This plate roofs an indoor serving robot's chassis and ties its running gear together. Origin: its centre, on the seating plane underneath; x across, y rearward, mm.

Below:
- wheel towers, M6 at (±128,±85), (±118,±150), (±118,±194)
- castor bridges, M4, 110x40 about (±130,±172)
- lidars, 60x52, rising through at (0,±172), M4 at x ±38
- camera holders, M3 at (±24,±222); their 84 wide cameras drop out beyond y ±234

Above:
- posts, M8 at (±165,±85)
- 20 diameter dampers through (±128,0), M4 38 apart along y
- cap, M3 at (±198,±72), (±83,±203)
- 5 mm cover pins at (±221,±60)

Guide rods, 12 diameter, lift out at (±128,±50). Wheels, 173x50 at (±190,0), rise 9 above the plane. Edged cable ways: 64x20 at (0,±128), 36x20 at (±74,122).

Room: 466x530. Each castor pushes up with 330 N. We need 1,000 yearly.

Nearly everything here is a hole in one plane, so the part is a flat S235 plate, laser-cut without a dedicated tool and powder coated. It measures 456 × 520 mm with 142 mm corners, inside the room given.

At 4 mm thick it takes M3 and M4 threads directly: an M4 gets 4 / 0.7 = 5.7 turns. M6 and M8 screws, and the castor bridges' M4, pass through clearance holes. The cover pins press into 4.98 mm reamed seats, and 13 mm holes let the guide rods out.

A wheel at full rise cuts the seating plane over a 77 mm chord. The 58 × 96 mm arches leave 4 mm beside it and over 9 mm at each end. Notches 88 mm wide at both ends let the cameras drop.

Cable ways are 1.2 mm larger all round for rubber edging. Two 160 × 90 mm windows pass air and save weight, with a 20 mm web between them. Castor loads enter beside the tower screws, where the towers stiffen the plate.

The model, in CadQuery:

```python
"""Deck plate. Heights run from the floor, so the seating plane underneath lies at z = 176."""

import math
import cadquery as cq

SIDES = (1, -1)
CLEAR = {3: 3.4, 3.5: 4, 4: 4.5, 5: 5.5, 6: 6.6, 8: 9}  # clearance holes, by screw
WALL = 3
PIN_SEAT = 4.98
PIN_X = 221
DECK_PIN_Y = 60
BASE_PLAN = (86, -118, 118)
CAP_SCREWS = ((198, 72), (83, 203))
POD_Z = 180
POD_FRONT = -269.5
POD_TILT = 30
POD_WINDOW_UP = 21.5
PLATE_T, PLATE_R = 4, 142
DECK_Z = 180  # the plate's top
UNDER_DECK = DECK_Z - PLATE_T
POST_AT = (165, 85)
WAY_Y, WAY_L, WAY_W = 128, 64, 20  # two cable ways, one toward each end
SIDE_WAY, SIDE_WAY_L = (74, 122), 36  # two more in the deck plate lead the motors' cables past the battery
GUARD_T = 1.2
WHEEL_X = 190
WHEEL_ARCH = (58, 96)
ROD_X = 128
ROD_Y = 50
TOWER_SCREW_Y = 85
ARM_SCREW_X = 118
ARM_SCREW_YS = (150, 194)
ROD_HEAD_HOLE = 13
DECK_WINDOW = (160, 90)
DECK_WINDOW_Y = 55
DAMPER_D = 20
DAMPER_HOLES = 38
DAMPER_FLOAT = 2
CASTOR_AT = (130, 172)
BRIDGE_SCREWS = (110, 40)
CAMERA = (84, 18, 16)  # depth camera: wide, high, deep
CAMERA_GAP = 0.4
HOLDER_T = 2
HOLDER_HOLES = (48, 16)
POD_WAY_W, POD_WAY_Y = 88, 234  # a pod's camera is screwed on from below, and drops out through this notch in the deck plate with the cap in place
LIDAR_Y = 172
LIDAR_BOX = (60, 52, 31)
LIDAR_HOLES = 76


def sin(degrees):
    return math.sin(math.radians(degrees))


def cos(degrees):
    return math.cos(math.radians(degrees))


def pair(x, y):
    return [(side * x, y) for side in SIDES]


def four(x, y, about=(0, 0)):
    return [(about[0] + u * x, about[1] + v * y) for u in SIDES for v in SIDES]


def grid(pitches, about=(0, 0)):
    return four(pitches[0] / 2, pitches[1] / 2, about)


def leaning(origin, tilt):
    """A plane that faces the front and leans back; its y runs uphill."""
    return cq.Plane(origin, xDir=(1, 0, 0), normal=(0, -cos(tilt), sin(tilt)))


POD_FACE = leaning((0, POD_FRONT, POD_Z), POD_TILT)


def on(plane, x, y, z=0):
    return plane.toWorldCoords((x, y, z))


def moved(plane, x, y, z=0):
    return cq.Plane(on(plane, x, y, z), xDir=plane.xDir, normal=plane.zDir)


POD_CAMERA = moved(POD_FACE, 0, POD_WINDOW_UP, -WALL - CAMERA_GAP)


def holder_seat(camera, floor_z):
    """Where a camera's holder stands on the floor plane."""
    edge = on(camera, 0, -CAMERA[1] / 2 - HOLDER_T / 2)
    ramp = (edge.z - floor_z - HOLDER_T / 2) / sin(POD_TILT)
    return edge - camera.zDir * ramp - cq.Vector(0, 0, HOLDER_T / 2)


POD_HOLDER = holder_seat(POD_CAMERA, UNDER_DECK - HOLDER_T)
CASTORS = four(*CASTOR_AT)
BRIDGE_HOLES = [p for c in CASTORS for p in grid(BRIDGE_SCREWS, c)]
TOWER_HOLES = four(ROD_X, TOWER_SCREW_Y)
ARM_HOLES = [p for y in ARM_SCREW_YS for p in four(ARM_SCREW_X, y)]
DECK_PINS = four(PIN_X, DECK_PIN_Y)
CAP_HOLES = [p for c in CAP_SCREWS for p in four(*c)]
DAMPER_SCREWS = four(ROD_X, DAMPER_HOLES / 2)
LIDAR_SCREWS = four(LIDAR_HOLES / 2, LIDAR_Y)
HOLDER_SCREWS = four(HOLDER_HOLES[0] / 2, POD_HOLDER.y + HOLDER_HOLES[1])
RODS = four(ROD_X, ROD_Y)


def windows(points, size, radius=8):
    """Rounded windows, as solids to cut from the plate."""
    return (
        cq.Workplane("XY", origin=(0, 0, DECK_Z))
        .pushPoints(points)
        .rect(*size)
        .extrude(-PLATE_T)
        .edges("|Z")
        .fillet(radius)
    )


half, front, rear = BASE_PLAN

deck = (
    cq.Workplane("XY", origin=(0, 0, DECK_Z))
    .center(0, (front + rear) / 2)
    .rect(2 * (half + PLATE_R), rear - front + 2 * PLATE_R)
    .extrude(-PLATE_T)
    .edges("|Z")
    .fillet(PLATE_R)
    .cut(windows(pair(WHEEL_X, 0), WHEEL_ARCH))
    .cut(windows([(0, side * DECK_WINDOW_Y) for side in SIDES], DECK_WINDOW))
    .cut(windows([(0, side * (POD_WAY_Y + POD_WAY_W / 2)) for side in SIDES], (POD_WAY_W, POD_WAY_W), 2))
    .cut(windows([(0, side * LIDAR_Y) for side in SIDES], (LIDAR_BOX[0] + 1, LIDAR_BOX[1] + 1), 3))
)

deck = (
    cq.Workplane("XY", origin=(0, 0, DECK_Z))
    .newObject([deck.val()])
    .pushPoints(TOWER_HOLES + ARM_HOLES)
    .hole(CLEAR[6])
    .pushPoints(RODS)
    .hole(ROD_HEAD_HOLE)
    .pushPoints(BRIDGE_HOLES)
    .hole(CLEAR[4])
    .pushPoints(DECK_PINS)
    .hole(PIN_SEAT)
    .pushPoints(pair(ROD_X, 0))
    .hole(DAMPER_D + DAMPER_FLOAT)
    .pushPoints(four(*POST_AT))
    .hole(CLEAR[8])
    .pushPoints(DAMPER_SCREWS + LIDAR_SCREWS)
    .hole(4)
    .pushPoints(CAP_HOLES + HOLDER_SCREWS)
    .hole(3)
    .pushPoints(pair(*SIDE_WAY))
    .slot2D(SIDE_WAY_L + 2 * GUARD_T, WAY_W + 2 * GUARD_T)
    .cutBlind(-PLATE_T)
    .pushPoints([(0, side * WAY_Y) for side in SIDES])
    .slot2D(WAY_L + 2 * GUARD_T, WAY_W + 2 * GUARD_T)
    .cutBlind(-PLATE_T)
)

result = deck
```
